Two of these lie on the aluminium deck of a hand tile cutter, one on each side of a breaking ridge, and carry the tile. The tile is scored above the ridge, then pressed down on both sides of it until it snaps.

Requirements:
- The ridge is 3 mm wide and 6 mm high. The tile must bend over it before the pad bears, and the halves must then land softly.
- Free deck on each side: from the ridge to 85 mm off the centreline, and 686 mm long between a post support and the tile stop's body.
- The stop's plate overhangs the front 36 mm of that length, 6.4 mm above the deck.
- The tile must not creep while the wheel pushes it.
- Up to 1,500 N arrives at once when the tile lets go.
- Wet slurry, grit, outdoor storage.
- 20,000 a year.

The ridge sets the thickness: at 5.5 mm the pad lies 0.5 mm below it, so the tile rests on the ridge first and drops only a little when it breaks. That also leaves 0.9 mm under the stop's plate.

EPDM rubber suits water and weather, and cushions the halves. I press it in a closed mould, which forms the texture in the same stroke, and glue it to the deck.

The outline is a plain 674 x 72 mm rectangle, inside the free deck with 12 mm to spare in length. The top has V-grooves 1.6 mm wide and 0.5 mm deep, every 4 mm. They run at 40 degrees to the length, so their edges resist the tile both along the cut and across it, and slurry has somewhere to go.

CAD program (CadQuery, mm):

```python
"""Pad. Fine slanted grooves grip the tile."""

from math import radians, sin
import cadquery as cq

RIDGE_H = 6
PAD_L = 674
PAD_W = 72
PAD_T = RIDGE_H - 0.5  # the tile bends over the ridge before the pads bear
GROOVE_PITCH, GROOVE_W, GROOVE_DEEP, GROOVE_ANGLE = 4, 1.6, 0.5, 40

count = int((PAD_L * sin(radians(GROOVE_ANGLE)) + PAD_W) / GROOVE_PITCH / 2)
teeth = [(k * GROOVE_PITCH + u, PAD_T - v) for k in range(-count, count + 1) for u, v in [(-GROOVE_W / 2, 0), (0, GROOVE_DEEP), (GROOVE_W / 2, 0)]]
pad = (
    cq.Workplane("YZ")
    .polyline([(teeth[-1][0], 0), (teeth[0][0], 0), *teeth])
    .close()
    .extrude(PAD_L / 2, both=True)
    .rotate((0, 0, 0), (0, 0, 1), GROOVE_ANGLE)
    .intersect(cq.Workplane("XY").box(PAD_L, PAD_W, 3 * PAD_T))
)

result = pad
```
